A mobile machine-tending bench stands on a welded steel frame. This member runs across the bottom at the rear. Measure from its mid-length.

- The frame is 820 mm wide overall, including a 3 mm closing plate welded to each end of this member.
- Posts 50 mm square stand on it, centred 385 mm each side. Side rails of the same section butt against its front face.
- At 382 mm each side, a levelling foot's round nut, 24 mm in diameter and 16 mm high, enters from below. The foot's M16 stem rises up to 42 mm above the underside when wound up.
- An M5 earthing screw goes into the top, 300 mm to one side, with access from above only.
- The station weighs 280 kg loaded. Careless movers may jack it at mid-length, with half that weight.
- Workshop air with coolant mist; 100 a year.

The stem needs 42 mm of free height inside, and posts and rails are 50 mm square. A 50 × 50 × 3 tube in S235 suits both: it welds readily, and its upper wall starts 47 mm above the underside.

Jacked in the middle, half the weight is about 1,400 N, which comes down through posts 770 mm apart. That gives 1,400 × 0.77 / 4 = 270 N m. Over a section modulus of about 8,000 mm³ the stress is 34 N/mm², far below yield.

Standard tube is sawn to 814 mm, which leaves 3 mm for each closing plate. Two 25 mm holes in the underside let the foot nuts in with 0.5 mm all round.

A 3 mm wall is thin for an M5 thread, and nobody can hold a nut inside. The top therefore has a 7 mm hole with a countersunk mouth for a blind rivet nut, whose head lies flush.

The part in build123d (millimetres):

```python
"""Rear sill."""

import math
from build123d import *

WIDTH = 820
TUBE, TUBE_WALL, TUBE_R, TUBE_CAP = 50, 3, 4, 3
POST_X = (WIDTH - TUBE) / 2
BEARER_HOLES = (-340, 60, 340)
PAN = 24
PANEL_HOLES = (-250, 0, 250)
PANEL_HOLE_IN = 15
HINGE_X = 359
HINGE_Z = 221
HINGE_HOLE_X = 20
HINGE_HOLE_Z = 13
CATCH_X = 60
CATCH_HOLES = (-17.5, 17.5)
CATCH_NOSE = 7.4
CATCH_Y = PAN + CATCH_NOSE - TUBE / 2
FOOT_X = 382
WELD_NUT_D = 24
FRAME_EARTH_X = -300
EDGE = 0.4
RIVET_NUT = {3: (5, 10.5), 4: (6, 11.5), 5: (7, 13), 6: (9, 14.5)}
DOWN = (Align.CENTER, Align.CENTER, Align.MAX)
FLIP = Rot(180, 0, 0)


def spots(points, z=0.0, below=False):
    """Places on a level face; their z looks out of it."""
    return [Pos(x, y, z) * FLIP if below else Pos(x, y, z) for x, y in points]


def holes(places, d, depth):
    with Locations(*places):
        Cylinder(d / 2, depth, align=DOWN, mode=Mode.SUBTRACT)


def sunk_holes(places, d, mouth, depth):
    for at in places:
        revolve(at * section([(0, 1), (mouth + 2, 1), (d, (d - mouth) / 2), (d, -depth), (0, -depth)], 0), Axis(at), mode=Mode.SUBTRACT)


def rivet_seats(places, m):
    """For countersunk rivet nuts"""
    sunk_holes(places, RIVET_NUT[m][0], RIVET_NUT[m][0] + 3, TUBE_WALL)


def outline(points, plane=Plane.XY):
    with BuildSketch(plane) as sketch:
        area = sum(a[0] * b[1] - a[1] * b[0] for a, b in zip(points, points[1:] + points[:1]))
        Polygon(*(points if area > 0 else points[::-1]), align=None)
    return sketch.sketch


def section(points, edge=EDGE):
    """Half section of a round piece from (diameter, z) corners; each outside square corner gets a lead-in."""
    corners, broken = [Vector(d / 2, z) for d, z in points], []
    sense = sum(a.cross(b).Z for a, b in zip(corners, corners[1:] + corners[:1]))
    for a, b, c in zip(corners[-1:] + corners, corners, corners[1:] + corners[:1]):
        u, v = (b - a).normalized(), (c - b).normalized()
        size = min(edge, 0.3 * (b - a).length, 0.3 * (c - b).length)
        broken += [b - u * size, b + v * size] if size > 0.19 and b.X > 0 and u.cross(v).Z * math.copysign(1, sense) > 0.99 else [b]
    return outline([(p.X, p.Y) for p in broken], Plane.XZ)


def square_tube(length):
    """Frame tube along x."""
    with BuildSketch(Plane.YZ) as profile:
        RectangleRounded(TUBE, TUBE, TUBE_R)
        RectangleRounded(TUBE - 2 * TUBE_WALL, TUBE - 2 * TUBE_WALL, TUBE_R - TUBE_WALL, mode=Mode.SUBTRACT)
    extrude(profile.sketch, length / 2, both=True)


SIDE_PANEL_NUTS = spots([(x, TUBE / 2 - PANEL_HOLE_IN) for x in PANEL_HOLES], -TUBE / 2, below=True)
CATCH_NUTS = [(side * CATCH_X + x, CATCH_Y) for side in (-1, 1) for x in CATCH_HOLES]
FRAME_NUTS = {"Front sill": (3, spots(CATCH_NUTS, TUBE / 2)),
              "Lintel": (3, spots(CATCH_NUTS, -TUBE / 2, below=True)),
              "Rear sill": (5, spots([(FRAME_EARTH_X, 0)], TUBE / 2)),
              "Bearer": (6, spots([(x, 0) for x in BEARER_HOLES], TUBE / 2)),
              "Front post": (5, SIDE_PANEL_NUTS + spots([(a * HINGE_Z + b * HINGE_HOLE_Z, HINGE_X + HINGE_HOLE_X - POST_X) for a in (-1, 1) for b in (-1, 1)], TUBE / 2)),
              "Rear post": (5, SIDE_PANEL_NUTS + spots([(x, PANEL_HOLE_IN - TUBE / 2) for x in PANEL_HOLES], TUBE / 2))}
name = "Rear sill"
length = WIDTH - 2 * TUBE_CAP
feet = True

m, places = FRAME_NUTS[name]
with BuildPart() as tube:
    square_tube(length)
    rivet_seats(places, m)
    if feet:
        holes(spots([(-FOOT_X, 0), (FOOT_X, 0)], -TUBE / 2, below=True), WELD_NUT_D + 1, TUBE_WALL)

result = tube.part
```
